If a draw die is turned over in handling, its blank holder, which weighs about 1 t, must not slide off the shoe. Four retainers, 40 a year, stand on milled bosses of the shoe, each with an M16 tapped hole 42 mm deep, and pass through 34 mm holes in the holder; measured from the boss with the holder down, that hole runs from 30 mm up to a flat seat at 75 mm, 48 mm across, under a notch 60 mm wide that is open above. The holder is guided elsewhere and lifts 60 mm at each stroke without touching the retainers, which must stop it at 75 mm of lift, and drawing oil reaches them.

A stop at 75 mm of lift puts the underside of the head 75 + 75 = 150 mm above the boss, which is the spool's length below its head. The working lift ends 15 mm short of it, so the press never loads the spool.

The 30 mm body has 2 mm of room all round in the holder's hole and leaves the guiding to the guides. The 44 mm head catches the seat and still passes through the 60 mm notch, so the spool can be fitted and removed from above. If only two spools catch the 1 t holder, each takes 4.9 kN, and the ring under its head sees 4,900 / 544 mm² = 9 MPa.

One long M16 screw goes through the 17.5 mm bore and clamps the spool to the shoe. Tightened with 200 N·m, it pulls about 200 / (0.2 x 0.016) = 62,500 N, or 295 MPa on the 212 mm² under its head. Quenched and tempered 42CrMo4 bar, which yields at about 650 MPa, carries that and is simply turned, drilled and blackened.

CAD program (OpenSCAD, mm):

```openscad
// Retainer spool.

$fn = 96;

BOSS_TOP = 185;
PAD = 5;  // machined pads stand so far proud
WINDOW_ZS = [255, 362];
TRAVEL = 60;  // the working lift, which the cushion's own stop ends: draw depth and 30 more
SPARE = 15;  // the retainers stand so far clear of it
SPOOL_D = 30;
SPOOL_HEAD = 44;
SPOOL_HEAD_T = 12;
SPOOL_SEAT = WINDOW_ZS[0] + PAD;
SPOOL_L = SPOOL_SEAT + TRAVEL + SPARE - BOSS_TOP;
hole = 17.5;  // M16 clearance

// A round piece from its half section, [radius, z].
module turned(profile) {
    rotate_extrude()
        polygon(profile);
}

// One diameter of a half section, with a chamfer at either end.
function step(d, z0, z1, c0 = 0, c1 = 0) = concat(
    c0 > 0 ? [[d / 2 - c0, z0]] : [],
    [[d / 2, z0 + c0], [d / 2, z1 - c1]],
    c1 > 0 ? [[d / 2 - c1, z1]] : []
);

SPOOL = concat(
    step(SPOOL_D, 0, SPOOL_L, 0.5),
    step(SPOOL_HEAD, SPOOL_L, SPOOL_L + SPOOL_HEAD_T, 0.5, 1)
);

turned(concat(
    [[hole / 2, 0]],
    SPOOL,
    [[hole / 2, SPOOL_L + SPOOL_HEAD_T]]
));
```
